- Closes a small servo's gear room, mounts the servo and holds the gear shafts' upper ends. 100,000 a year; splashes and dust.
- Origin: centre of the servo's bottom face, X toward the output, Z up; mm.
- Joint at z 27.65 on a sleeve 40 × 20.3. A deck 37.92 × 18.22 enters, ringed by a 0.6 seal; its corners rise to z 29.
- Mounting holes: four of 4.5 on 48.6 × 9.8, open to the ends, underside at z 27.65.
- Bearing 10 × 2.5 at x 10.15, from z 36.4, loaded with 215 N; a 6 mm shaft leaves through it, with a 6 × 1 O-ring above.
- Brass bushes 3.5 × 1.4 at x -1.35, z 36.15 (about 200 N) and x -10.8, z 36.4.
- Four 2 mm thread-forming screws from below at ±17.45, ±7.6, ending at z 34.4.
- Gears reach z 36.3, the first bush's pin 37.8. The horn starts at z 41.
- Label 14.6 × 15.2 on top.

One piece has to carry the mounting holes, a bearing and two bushes in true position, so I mould it in glass-filled PBT, which is stiff and holds its size. It parts at the underside of the tabs, and every seat, pilot and keyhole lies along the pull, so the mould needs no slides.

The side walls are about 1.1 mm, all the width that the deck leaves, and both faces lean 0.6 degrees. The ceiling is 1.4 mm over the gears, less 0.1 under the label. Bosses hang from it round the bushes, 5.8 across, and round the bearing, 12.4 across.

The screws cut into 1.6 mm pilots in corner posts, with about 5 mm of thread each. The tabs are 2.5 mm thick, with a sloping rib between the keyholes to stiffen them against the horn's pull. The seal lies in a rebate 0.43 deep, which squeezes its 0.6 cord by 28%. The boss ends at z 40.7, just below the horn.

CAD program (CadQuery, mm):

```python
"""Top cover."""

import cadquery as cq

CASE_L = 40.2
CASE_W = 20.5
DRAFT = 0.6
Z_TAB = 27.65
Z_SHOULDER = 36.6
Z_PAD = 38.6
SLIP, LEAD_IN = 0.1, 0.3  # play of a moulded register on a moulding
SCREW_X, SCREW_Y = 17.45, 7.6
CORNERS = [(sx * SCREW_X, sy * SCREW_Y) for sx in (1, -1) for sy in (1, -1)]
SCREW_PILOT = 1.6
Z_PILOT_END = 35.3
INSIDE_R = 0.4
SLEEVE_L = 40
SLEEVE_W = 20.3
SLEEVE_R = 1.6
TAB_SPAN, TAB_T, TAB_R = 54.4, 2.5, 2
MOUNT_X, MOUNT_Y, MOUNT_D, MOUNT_SLOT = 48.6, 9.8, 4.5, 2.6
RIB_W, RIB_H, RIB_TOE, MOUTH_R, TAB_EDGE = 1.1, 1.5, 0.3, 0.3, 0.15
SHOULDER_EDGE, UPRIGHT_R = 0.55, 0.75
PAD_W, PAD_END, PAD_R, PAD_EDGE = 18.3, -19.2, 2.4, 0.8
STEP_D, Z_STEP, STEP_EDGE, BOSS_D, Z_BOSS, BOSS_EDGE = 13.4, 39.6, 0.35, 10.7, 40.7, 0.2
LABEL_X, LABEL_L, LABEL_W, LABEL_R, LABEL_T = -4.5, 14.6, 15.2, 1.8, 0.1
Z_LEDGE, Z_CEILING, VAULT_W, VAULT_END = 35.3, 37.2, 16.3, -18
POST_R = 1.7
SHAFT_HOLE, GLAND_D, Z_GLAND = 6.3, 7.65, 40.1
SEAT_BOSS_D, BUSH_BOSS_D = 12.4, 5.8
SEAL_DEEP = 0.43
SEAL_GROOVE = 0.78
SEAL_INSET = 0.65
SEAL_L, SEAL_W, SEAL_R = SLEEVE_L - 2 * SEAL_INSET, SLEEVE_W - 2 * SEAL_INSET, SLEEVE_R - SEAL_INSET
X_OUT = 10.15
OUT_TO_MID = 11.5
MID_TO_FAR = 9.45
X_MID = X_OUT - OUT_TO_MID
X_FAR = X_MID - MID_TO_FAR
PIN_D = 1.6
LONG_PIN_L = 11.8
PIN_CLEAR = PIN_D + 0.25
PIN_ROOM = 0.1
END_PLAY = 0.05
EDGE = 0.1
Z_WHEEL_1 = 28.05
PINION_1_L = 2.8
Z_WHEEL_2 = 29.4
HAT_H = 4.5
HAT_ROOF = 1.4
PINION_2_L = 3.8
Z_PINION_2 = Z_WHEEL_2 + HAT_H - HAT_ROOF
Z_PINION_3 = Z_WHEEL_1 + PINION_1_L + END_PLAY
PINION_3_L = 5.2
BUSH_D = 3.5
BUSH_L = 1.4
BUSHES = [(X_MID, 0, Z_PINION_3 + PINION_3_L + END_PLAY), (X_FAR, 0, Z_PINION_2 + PINION_2_L + 2 * END_PLAY)]  # the far one clears the gear wheel on the first one's pin, whose top is at z 36.1, by 0.3
DECK_BUSH_L = 2
Z_DECK_BUSH = Z_WHEEL_1 - END_PLAY - DECK_BUSH_L
UPPER_D = 10
UPPER_W = 2.5
Z_UPPER_BEARING = 36.4
OUTPUT_FLOAT = 0.15
Z_SEAT = Z_UPPER_BEARING + UPPER_W + OUTPUT_FLOAT
DECK_L, DECK_W, DECK_R = SEAL_L - SEAL_GROOVE, SEAL_W - SEAL_GROOVE, SEAL_R - SEAL_GROOVE / 2
Z_CORNER_PAD = 29


def level(z):
    return cq.Workplane("XY", origin=(0, 0, z))


def slab(z, height, length, width, radius, taper=0):
    """A block with round upright corners, standing on height z."""
    outline = cq.Sketch().rect(length, width).vertices().fillet(radius)
    return level(z).placeSketch(outline).extrude(height, taper=taper)


def cylinder(d, height, x, y, z):
    """An upright cylinder, standing on (x, y, z)."""
    return cq.Workplane("XY", origin=(x, y, z)).circle(d / 2).extrude(height)


def lead_in(d, x, y, z, size=LEAD_IN):
    """The cone that breaks the mouth of a bore at height z, which runs up from there."""
    return cq.Solid.makeCone(d / 2 + size, d / 2 - size, 2 * size, cq.Vector(x, y, z))


def pad(z, height, width, end, radius):
    """Round about the output, square with round corners at the far end."""
    return (
        level(z)
        .moveTo(X_OUT, width / 2)
        .lineTo(end, width / 2)
        .lineTo(end, -width / 2)
        .lineTo(X_OUT, -width / 2)
        .threePointArc((X_OUT + width / 2, 0), (X_OUT, width / 2))
        .close()
        .extrude(height)
        .edges("|Z and <X")
        .fillet(radius)
    )


# the gear room
room = (
    slab(Z_TAB, Z_LEDGE - Z_TAB, DECK_L + SLIP, DECK_W + SLIP, DECK_R, DRAFT)
    .faces(">Z").edges().fillet(INSIDE_R / 2)
    .union(pad(Z_LEDGE, Z_CEILING - Z_LEDGE, VAULT_W, VAULT_END, PAD_R))
    .faces(">Z").edges().fillet(INSIDE_R)
)
# four squares that take in the corners, from POST_R inside each case screw outward
side = 10
post = slab(Z_CORNER_PAD, Z_PAD - Z_CORNER_PAD, side, side, POST_R, -DRAFT)
for sx in (1, -1):
    for sy in (1, -1):
        room = room.cut(post.translate((sx * (SCREW_X - POST_R + side / 2), sy * (SCREW_Y - POST_R + side / 2), 0)))
room = room.cut(cylinder(SEAT_BOSS_D, Z_CEILING - Z_UPPER_BEARING, X_OUT, 0, Z_UPPER_BEARING))
for x, y, z in BUSHES:
    room = room.cut(cylinder(BUSH_BOSS_D, BUSH_L, x, y, z + EDGE))
# rebate for the 0.6 seal round the deck
room = room.union(slab(Z_TAB, SEAL_DEEP, SEAL_L + SEAL_GROOVE, SEAL_W + SEAL_GROOVE, SEAL_R + SEAL_GROOVE / 2))

keyholes = (
    level(Z_TAB).rarray(MOUNT_X, MOUNT_Y, 2, 2).circle(MOUNT_D / 2).extrude(TAB_T)
    .union(level(Z_TAB).rarray(TAB_SPAN, MOUNT_Y, 2, 2).rect(TAB_SPAN - MOUNT_X, MOUNT_SLOT).extrude(TAB_T))
    .union(level(Z_TAB).rarray(TAB_SPAN + 1, MOUNT_Y, 2, 2).rect(1, MOUNT_D).extrude(TAB_T))
    .edges("|Z")
    .filter(lambda e: abs(abs(abs(e.Center().y) - MOUNT_Y / 2) - MOUNT_SLOT / 2) < 1e-4)
    .filter(lambda e: abs(e.Center().x) < TAB_SPAN / 2 + EDGE)
    .fillet(MOUTH_R)
)
tabs = (
    slab(Z_TAB, TAB_T, TAB_SPAN, CASE_W, TAB_R, DRAFT)
    .faces(">Z").edges().chamfer(TAB_EDGE)
    .cut(keyholes)
)

cover = (
    slab(Z_TAB, Z_SHOULDER - Z_TAB, CASE_L, CASE_W, UPRIGHT_R, DRAFT)
    .faces(">Z").edges().chamfer(SHOULDER_EDGE)
    .union(pad(Z_SHOULDER, Z_PAD - Z_SHOULDER, PAD_W, PAD_END, PAD_R))
    .faces(">Z").edges().chamfer(PAD_EDGE)
)
for d, z, edge in ((STEP_D, Z_STEP, STEP_EDGE), (BOSS_D, Z_BOSS, BOSS_EDGE)):
    cover = cover.union(cylinder(d, z - Z_PAD, X_OUT, 0, Z_PAD)).faces(">Z").edges().fillet(edge)
label = slab(Z_PAD - LABEL_T, LABEL_T, LABEL_L + 2 * SLIP, LABEL_W + 2 * SLIP, LABEL_R + SLIP)
cover = cover.cut(label.translate((LABEL_X, 0, 0))).union(tabs)

for side in (1, -1):  # a round-backed rib slopes down each tab
    wall = CASE_L / 2 - LEAD_IN
    slope = cq.Vector(side * (TAB_SPAN / 2 - RIB_TOE - wall), 0, -RIB_H - EDGE)
    rib_h = TAB_T - 2 * EDGE
    outline = cq.Workplane("YZ", origin=(side * wall, 0, Z_TAB + TAB_T + RIB_H - rib_h / 2)).rect(RIB_W, rib_h)
    section = cq.Face.makeFromWires(outline.val())
    section = section.fillet2D(0.4 * RIB_W, section.Vertices())
    cover = cover.union(cq.Workplane(obj=cq.Solid.extrudeLinear(section, slope)))

cover = cover.cut(room)

# bearing seat, seal gland and shaft hole
for d, z in ((UPPER_D, Z_SEAT), (GLAND_D, Z_GLAND), (SHAFT_HOLE, Z_BOSS)):
    cover = cover.cut(cylinder(d, z - Z_UPPER_BEARING, X_OUT, 0, Z_UPPER_BEARING))
cover = cover.cut(lead_in(UPPER_D, X_OUT, 0, Z_UPPER_BEARING))
cover = cover.cut(lead_in(GLAND_D, X_OUT, 0, Z_SEAT, 0.2))

for x, y, z in BUSHES:
    cover = cover.cut(cylinder(BUSH_D, BUSH_L, x, y, z))
    cover = cover.cut(lead_in(BUSH_D, x, y, z + EDGE, 0.2))
cover = cover.cut(cylinder(PIN_CLEAR, BUSH_L, X_MID, 0, Z_DECK_BUSH + LONG_PIN_L + PIN_ROOM - BUSH_L))

for x, y in CORNERS:
    cover = cover.cut(cylinder(SCREW_PILOT, Z_PILOT_END - Z_CORNER_PAD, x, y, Z_CORNER_PAD))
    cover = cover.cut(lead_in(SCREW_PILOT, x, y, Z_CORNER_PAD))

result = cover
```
